Dust leaves a table saw's blade shroud at the back, through a round socket of 32 mm bore, 25 mm deep, that narrows by 1.5 degrees a side. This piece joins two hoses to that socket. Take the socket's mouth and centre line as datum. The extractor's hose, 38 mm bore, pushes on from behind. A second hose comes down from the blade guard and ends in a rubber cuff that stretches over a 30 mm spigot and needs 14 mm of it. The table and its rail overhang the first 87 mm, about 200 mm higher up. About 20 mm behind the mouth the piece passes through a 42 mm wide slot in the saw's rear wall, along which it swings as the blade tilts. An M4 screw with a plain tip comes up from below, 4.5 mm inside the mouth, to hold it. Someone may tug a hose with 50 N. Quantity: 15,000 a year.

It is a moulded PP tee: tough, light and cheap for a piece that gets tugged.

The front spigot is 31.6 mm across with the socket's own 1.5 degree taper, so it goes in the full 25 mm with 0.2 mm of play a side. A 4.3 mm hole in its underside takes the screw's tip. The rear end is 38 mm, easing to 37.3 mm over 40 mm, for the extractor's hose. Between them the body stays under 38 mm and clears the 42 mm slot. The branch's foot takes up the first 15 mm of the rear end, so the hose goes on only 25 mm, where the piece is at most 37.7 mm across. There the 38 mm hose sits 0.3 to 0.7 mm loose and a tug would pull it off, so a worm-drive hose clip, 12 mm wide, comes with the piece and holds it. With 100 N in its band beyond what closes the gap, the clip presses with 2π × 100 = 630 N; at a friction of 0.2 that holds about 125 N, against the tug's 50 N.

The branch stands upright 88 mm behind the mouth, at the overhang's edge, so the guard's hose needs only a slight bend to reach it. It is 30 mm across and rises 36 mm above the body, more than the cuff needs.

The bore widens steadily from 26.6 to 33 mm toward the extractor, so one long core draws out to the rear; a slide forms the branch's bore. A 50 N tug at the end, 128 mm out, puts about 5 MPa on the spigot's root.

The model, in OpenSCAD:

```openscad
// Dust outlet. The socket's centre line is the y axis, its mouth lies at y = CRADLE_B; +y is to the rear, +z up.

$fn = 96;

CRADLE_B = 257;
CAST_DRAFT = 1.5;
LUG = 9;
DUST_D = 32;
SPIGOT_L = 25;
BRANCH_Y = 345;
BRANCH_H = 55;
PORT_D = 30;

spigot_d = DUST_D - 0.4;
eps = 0.01;

// The radius that a disc of diameter d narrows to over a length, by the draft.
function narrowed(d, length, draft) = d / 2 - length * tan(draft);

module outlet_bore() {
    length = BRANCH_Y + 40 - (CRADLE_B - SPIGOT_L - 1);
    translate([0, BRANCH_Y + 40 + eps, 0])
        rotate([90, 0, 0])
            cylinder(h = length + eps, r1 = narrowed(33, -eps, 1.2), r2 = narrowed(33, length, 1.2));
}

module branch_bore() {
    d = PORT_D - 4.5;
    translate([0, BRANCH_Y, 0])
        cylinder(h = BRANCH_H + eps, r1 = narrowed(d, BRANCH_H, 1), r2 = narrowed(d, -eps, 1));
}

module body() {
    rotate([-90, 0, 0])
        rotate_extrude()
            polygon([
                [0, CRADLE_B - SPIGOT_L],
                [narrowed(spigot_d, SPIGOT_L, CAST_DRAFT), CRADLE_B - SPIGOT_L],
                [spigot_d / 2, CRADLE_B],
                [narrowed(38, BRANCH_Y - CRADLE_B, 1), CRADLE_B],
                [38 / 2, BRANCH_Y],
                [narrowed(38, 40, 0.5), BRANCH_Y + 40], // a clip, 12 wide, holds the hose here
                [0, BRANCH_Y + 40]
            ]);
}

module branch() {
    translate([0, BRANCH_Y, 0])
        cylinder(h = BRANCH_H, d = PORT_D);
}

// takes the set screw's tip
module screw_hole() {
    translate([0, CRADLE_B - LUG / 2, -DUST_D / 2])
        cylinder(h = 4, d = 4.3);
}

difference() {
    union() {
        body();
        branch();
    }
    outlet_bore();
    branch_bore();
    screw_hole();
}
```
